A mobile robot runs on rubber and plastic wheels and would charge up with static. This part drains the chassis to the floor; 100 are needed a year.
- Fixing: a vertical steel wall with an M4 thread 62 mm above the ground, facing forwards.
- Below it, the floor plate lies 30 to 34 mm above the ground. It has an opening 28 mm wide that reaches 16 mm forwards from the wall's face.
- It must stay in contact with the ground while the robot drives, mostly forwards, at up to 1.4 m/s, and while the chassis passes the foot and crest of 5 % ramps.
- It must not carry weight or mark the floor.
- Floors are mopped wet.

A part that always drags should be soft and have no spring or hinge to clog. I cut a strip 20 wide from 2 mm sheet of uncured conductive nitrile rubber, and it is vulcanised on a form that gives its tail the curve; cured sheet would spring back.

The strip hangs flat against the wall from one 4.5 hole, 10 below its top edge, and passes the opening with 4 to spare on each side. Below the floor plate it turns backwards with an inside radius of 20 and ends in a flat tail 25 long. Driving forwards trails that tail, and the curve gives way when the chassis sinks at a crest. At the foot of a 5 % ramp the chassis, on castors 580 apart, stands up to 7 mm higher at the strap, and a tail that only just touched level ground would lift off. So the straight part is 10 longer than that: level ground bends the tail up by 10, and at the foot it still touches, with 3 to spare. At a crest the bend grows to 17, and 23 are left for the curve under the floor plate.

In reverse the tail points into the motion and may fold under. The compound's resistance and its wear are still to be tested on the real floor.

The model, in CadQuery:

```python
"""Earthing strap. The ground is z = 0, the wall's face lies at y = 86, and forwards is -y."""

import cadquery as cq

CLEAR = {3: 3.4, 4: 4.5, 5: 5.5, 6: 6.6, 8: 9.0}
BULKHEAD_Y = 86
EARTH_AT, EARTH_W, EARTH_T, EARTH_R, EARTH_TAIL, EARTH_SAG = (0, BULKHEAD_Y, 62), 20, 2, 20, 25, 10  # the strap's tail trails on the floor, which bends it up by the sag; it is drawn unbent

_, y, z = EARTH_AT
top = z + EARTH_W / 2
bend_y, bend_z = y + EARTH_R, -EARTH_SAG + EARTH_T + EARTH_R  # the bend's centre

strap = (
    cq.Workplane("YZ")
    .moveTo(y - EARTH_T, top)
    .lineTo(y - EARTH_T, bend_z)
    .tangentArcPoint((bend_y, -EARTH_SAG), relative=False)
    .lineTo(bend_y + EARTH_TAIL, -EARTH_SAG)
    .lineTo(bend_y + EARTH_TAIL, -EARTH_SAG + EARTH_T)
    .lineTo(bend_y, -EARTH_SAG + EARTH_T)
    .tangentArcPoint((y, bend_z), relative=False)
    .lineTo(y, top)
    .close()
    .extrude(EARTH_W / 2, both=True)
)
strap = strap.cut(cq.Workplane("XZ", origin=EARTH_AT).circle(CLEAR[4] / 2).extrude(EARTH_T))

result = strap
```
